First gear on a 10,000 rpm brushed motor, inside a greased gearbox.

Heights are from the gearbox floor. The motor shaft is 2.3 mm, knurled, and steps up to 3 mm at −0.4; its tip is at 2.6. The gear we drive has 29 teeth, module 0.5, 20°, profile shift −0.35, already thinned for backlash. It sits 9.75 mm away and spans 0.5 to 2.5. A second gear sweeps across from 3.0 upward. The reduction here is 2.9:1. The pinion goes in with the motor, through a 7 mm hole in the floor. Stall torque is 30 mN m. It must never slip or work along the shaft. Quantity: 8,000 a year.

Loads are tiny: 30 mN m at a 2.5 mm pitch radius is 12 N on a tooth, so free-cutting brass C360 is strong enough and runs quietly on steel. A blank is turned and reamed from bar, then hobbed on its own bore, which keeps the teeth true to the shaft at 10,000 rpm.

The ratio calls for 10 teeth. Unshifted, so few teeth would be undercut at the root; a shift of +0.35 thickens them and matches the mating gear. The outside comes to 6.35 mm, which passes the 7 mm hole.

The pinion is 3 mm long. From the shaft's step it covers the whole mating gear and ends 0.4 mm below the next one. The 2.28 mm bore is 0.02 mm tight on the shaft, and the step stops it going too far. About 0.9 mm of brass remains between bore and tooth root.

CAD program (build123d, mm):

```python
"""Motor pinion. z = 0 is its end on the shaft's step, 0.4 below the gearbox floor; +z points to the shaft's tip."""

import math
from build123d import *

module = 0.5
pinion_teeth = 10
shift = 0.35
root_round = 0.3
motor_pinion_w = 3
motor_pinion_bore = 2.28


def at_angle(r, angle):
    return Vector(r * math.cos(math.radians(angle)), r * math.sin(math.radians(angle)))


def gear_outline(teeth, profile_shift, thinning=0.0):
    """Involute teeth of 20 degrees with fully rounded roots, the first one along +x."""
    pressure, pitch_r = math.radians(20), module * teeth / 2
    base_r, tip_r, root_r = pitch_r * math.cos(pressure), pitch_r + module * (1 + profile_shift), pitch_r - module * (1.25 - profile_shift)
    involute = lambda a: math.tan(a) - a
    thickness = module * (math.pi / 2 + 2 * profile_shift * math.tan(pressure)) - thinning
    half = lambda r: math.degrees(thickness / 2 / pitch_r + involute(pressure) - involute(math.acos(min(base_r / r, 1))))
    start = max(base_r + 0.01, root_r + root_round)
    radii = (start, (start + tip_r) / 2, tip_r)
    with BuildSketch() as outline:
        with BuildLine():
            for a in (360 * k / teeth for k in range(teeth)):
                for way in (1, -1):
                    ThreePointArc(*[at_angle(r, a + way * half(r)) for r in radii])
                RadiusArc(at_angle(tip_r, a + half(tip_r)), at_angle(tip_r, a - half(tip_r)), tip_r)
                ThreePointArc(at_angle(start, a + half(start)), at_angle(root_r, a + 180 / teeth), at_angle(start, a + 360 / teeth - half(start)))
        make_face()
    return outline.sketch


with BuildPart() as pinion:
    extrude(gear_outline(pinion_teeth, shift), amount=motor_pinion_w)
    Hole(motor_pinion_bore / 2)

result = pinion.part
```
